Design the flap that closes a plate reader's drawer opening against light. It turns down through 90° when the drawer's nose pushes it, and a spring returns it. Measure from the hinge axis and from the front cheek. The cheeks are 144.2 mm apart, and the recess ends 43.6 mm above the axis. The stop ledge lies 3.5 mm behind the axis; a shelf lies 6 mm below it. The opening in the ledge runs from 3.1 to 140.1 mm from the front cheek and from 4.5 to 40.5 mm above the axis. Pins of 2.5 mm reach in 17.1 mm from the front cheek and 9.1 mm from the rear one. The spring, 5.2 mm across, fills the first 7.5 mm on the front pin; its 0.6 mm leg enters the flap 7.15 mm from the cheek and 2.3 mm off the axis, toward the inner face, and ends 9 mm out. A slide shoe mounts on the inner face 11.6 mm from the cheek, by a 2.2 mm tapping screw 15.5 mm out and a 2.5 mm peg 30 mm out. A 6 x 3 mm magnet sits 35 mm out, 136.6 mm along. Users also open it by fingernail. Quantity: 1,000 a year.

The recess sets the outline: 143.2 mm wide and 43 mm from axis to tip, which leaves 0.5 mm at each side and 0.6 mm at the tip. At 7 mm thick and centred on the axis, the flap meets the stop ledge when shut and lies 2.5 mm above the shelf when open.

It is moulded in PC-ABS and parted through the hinge axis, with 1° of draft each way. The inner face is hollowed to a 2.5 mm outer skin; bosses remain for the pins, the shoe's screw and its peg. The pin holes are drilled 2.7 mm wide and 10 mm deep, so the flap turns freely. The front end is cut back for 7.6 mm to make room for the spring.

The 1 mm hole for the spring's leg runs to 9.5 mm out, 0.5 mm past the leg's end, but the wall that it enters ends at 7.5 mm. With that wall alone, the hole would break into the hollow and let light in past the 0.6 mm leg. So a rib 3 mm wide stands behind the wall, centred on the hole, from the hollow's floor to the inner face and out to 10.5 mm, and closes the hole's end.

A groove 13 mm long and 4 mm deep in the front edge takes a thumbnail. Its outer lip is set back 2 mm so that the nail can get behind it. This groove costs the tool one slide.

The part in build123d (millimetres):

```python
"""Door, drawn open with its inner face up. x runs out from the hinge axis; the front cheek is at y = 43.9."""

import math
from build123d import *

ADD, CUT = Mode.ADD, Mode.SUBTRACT
sin, cos, tan = (lambda a, f=f: f(math.radians(a)) for f in (math.sin, math.cos, math.tan))
SKIN = 2.5
PIN_FREE = 2.7
DOOR_Y = (44.4, 187.6)
DOOR_L = 43
DOOR_T = 7
RUNNER_SCREW, RUNNER_PEG = (15.5, 55.5), (30, 55.5)
COIL_D = 4.6
COIL_TURNS = 9
COIL_PITCH = 0.65
COIL_Y = 45.2
COIL_LEG = 9


def grown(span, by):
    return span[0] - by, span[1] + by


def box_points(x, y, r=0):
    return [(x[0], y[0], r), (x[1], y[0], r), (x[1], y[1], r), (x[0], y[1], r)]


def prism(outline, z, draft=0, on=Plane.XY):
    """An outline drawn from z[0] to z[1]; draft narrows it on the way."""
    solid = Solid.extrude_taper(outline, (0, 0, abs(z[1] - z[0])), draft) if draft else Solid.extrude(outline, (0, 0, abs(z[1] - z[0])))
    return (solid if z[1] > z[0] else solid.mirror(Plane.XY)).moved(on.location * Pos(0, 0, z[0]))


def rounded(points, r=0):
    """A face through points; a third number, or r, rounds that corner."""
    ring = [(Vector(p[:2]), (*p, r)[2]) for p in points]
    if sum(a.cross(b).Z for (a, _), (b, _) in zip(ring, ring[1:] + ring[:1])) < 0:
        ring.reverse()
    turns = []
    for k, (p, radius) in enumerate(ring):
        a, b = ((ring[j % len(ring)][0] - p).normalized() for j in (k - 1, k + 1))
        half = a.get_angle(b) / 2
        turns.append([p + a * radius / tan(half), p + (a + b).normalized() * (radius / sin(half) - radius), p + b * radius / tan(half)] if radius else [p])
    edges = []
    for turn, following in zip(turns, turns[1:] + turns[:1]):
        edges += [Edge.make_three_point_arc(*turn)] if len(turn) == 3 else []
        edges += [Edge.make_line(turn[-1], following[0])] if (turn[-1] - following[0]).length > 1e-6 else []
    return Face(Wire(edges))


def brick(x, y, z, r=0, draft=0, on=Plane.XY):
    return prism(rounded(box_points(x, y, r)), z, draft, on)


def rod(at, d, z, draft=0, on=Plane.XY):
    high = abs(z[1] - z[0])
    plane = Plane((*at, z[0]), z_dir=(0, 0, z[1] - z[0]))
    return (Solid.make_cone(d / 2, d / 2 - high * tan(draft), high, plane) if draft else Solid.make_cylinder(d / 2, high, plane)).moved(on.location)


def bosses(points, d, z, draft=0, on=Plane.XY, mode=ADD):
    add([rod(at, d, z, draft, on) for at in points], mode=mode)


def holes(points, d, z, draft=0, on=Plane.XY):
    bosses(points, d, z, draft, on, CUT)


O = [(0, 0)]
ALONG_Y = Plane((0, 0, 0), (0, 0, 1), (0, 1, 0))  # sketch in z and x
DOOR_NOTCH, NOTCH_X, PIN_DEEP = 52, 4, 10
NAIL_X, NAIL_DEEP, NAIL_GAP = (17, 30), 4, 2


def nail_groove():
    """In the door's front edge; the outer lip is cut back, so that a thumbnail hooks behind it."""
    start = 1 - DOOR_Y[0]
    return brick(NAIL_X, (-2, 1.5), (start, -DOOR_Y[0] - NAIL_DEEP), 0, 1, Plane.XZ) + brick(NAIL_X, (-DOOR_T, 0), (start, -DOOR_Y[0] - NAIL_GAP), 0, 1, Plane.XZ)


def door_hollow():
    """Leaves a boss for each pin."""
    (y0, y1), tip, notch = grown(DOOR_Y, -SKIN), DOOR_L - SKIN, DOOR_NOTCH + SKIN
    (a, b), behind = grown(NAIL_X, 2), DOOR_Y[0] + NAIL_DEEP + 2
    outline = rounded([(7.5, y0), (a, y0), (a, behind), (b, behind), (b, y0), (tip, y0), (tip, y1), (2.5, y1), (2.5, y1 - 9.5), (-0.6, y1 - 9.5), (-0.6, notch + 9.5), (2.5, notch + 9.5), (2.5, notch), (7.5, notch)])
    return prism(outline, (DOOR_T / 2, SKIN - DOOR_T / 2), 1)


drilled = True

half, (y0, y1) = DOOR_T / 2, DOOR_Y
outline = rounded([(NOTCH_X, y0), (DOOR_L, y0, 1), (DOOR_L, y1, 1), (-3.1, y1), (-3.1, DOOR_NOTCH), (NOTCH_X, DOOR_NOTCH)])
with BuildPart() as door:
    add([prism(outline, (0, z), 1) for z in (half, -half)])
    fillet([e for e in door.edges().filter_by(Axis.Y) if e.center().X < 0 and abs(e.center().Z) > 3], 3)
    add(door_hollow(), mode=CUT)
    bosses([RUNNER_SCREW, RUNNER_PEG], 5.6, (-2, half), 1)
    leg_y = COIL_Y + COIL_TURNS * COIL_PITCH
    add(brick((6, COIL_LEG + 1.5), (leg_y - 1.5, leg_y + 1.5), (-2, half), 0, 1))  # rib that keeps the hole for the spring's leg blind, against light
    holes([RUNNER_SCREW], 1.8, (half, -2))
    holes([RUNNER_PEG], 2.7, (half, -1))
    add(nail_groove(), mode=CUT)
    if drilled:
        for y in ((DOOR_NOTCH, DOOR_NOTCH + PIN_DEEP), (y1, y1 - PIN_DEEP)):
            holes(O, PIN_FREE, y, on=ALONG_Y)
        holes([(leg_y, COIL_D / 2)], 1, (NOTCH_X - 1, COIL_LEG + 0.5), on=Plane.YZ)

result = door.part
```
